This bar is the backbone of a sprayer's right boom and also brings air to its nozzles, at up to 1.25 bar and about 75 °C. Heights count from the lowest nozzle: seven G1/4 nipples enter the outboard side at 127 mm pitch, three hose tails with 26.8 mm pilots the rear at 15, 255 and 715 mm, a carrying gusset is welded to the front from −26 to 118 mm, and at each end a fork with cheeks 40 mm apart grips front and rear, with pivots at −155 and 885 mm and tails 120 mm long. A 4 mm cap welded to each end of the bar closes it. A branch may push with 200 N fore and aft at 1,778 mm; the bar meets spray chemicals daily, and 120 are needed a year.

Using the air pipe as the beam saves a second member, so I choose a square stainless tube: flat faces for nipples, tails and welds, and no coating to flake into the nozzles.

The forks fix the outside at 40 mm. The wall is 4 mm, which gives each G1/4 thread three turns without welded bosses.

The weak section is the tail hole at 255 mm, just above the gusset. There the branch gives 200 N × 1.52 m = 305 N m. With a 27 mm hole in the rear wall and a nozzle's hole at the same height, the stress is about 105 MPa, against a yield of some 205.

The tube is sawn to 862 mm, from −66 to 796 mm, so that it overlaps each fork's tails by 31 mm for welding. All holes are drilled from two sides in one jig, which keeps the nozzles in line.

The part in CadQuery (millimetres):

```python
"""Middle manifold right. z runs up from the sawn lower end, 66 mm below the lowest nozzle; x is outboard, y forward."""

import cadquery as cq

G14 = (13.16, 1.337)
NOZZLE_PITCH = 127
STUB_D = 32
STUB_STEP = 5

w, h, wall, r = 40, 40, 4, 5
nozzles = 7
start, end = -66, 796
length = end - start

ports = [(0, k * NOZZLE_PITCH - start) for k in range(nozzles)]
stubs = [(0, z - start) for z in (15, 255, 715)]

bore = (
    cq.Workplane("XY")
    .rect(w - 2 * wall, h - 2 * wall)
    .extrude(length)
    .edges("|Z")
    .fillet(r - wall)
)

piece = (
    cq.Workplane("XY")
    .rect(w, h)
    .extrude(length)
    .edges("|Z")
    .fillet(r)
    .cut(bore)
)

piece = piece.cut(
    cq.Workplane("YZ", origin=(w / 2, 0, 0))
    .pushPoints(ports)
    .circle(G14[0] / 2)
    .extrude(-(wall + 1))
)

# the rear face is the tube's -y
piece = piece.cut(
    cq.Workplane("XZ", origin=(0, -h / 2, 0))
    .pushPoints(stubs)
    .circle((STUB_D - STUB_STEP) / 2)
    .extrude(-(wall + 1))
)

result = piece
```
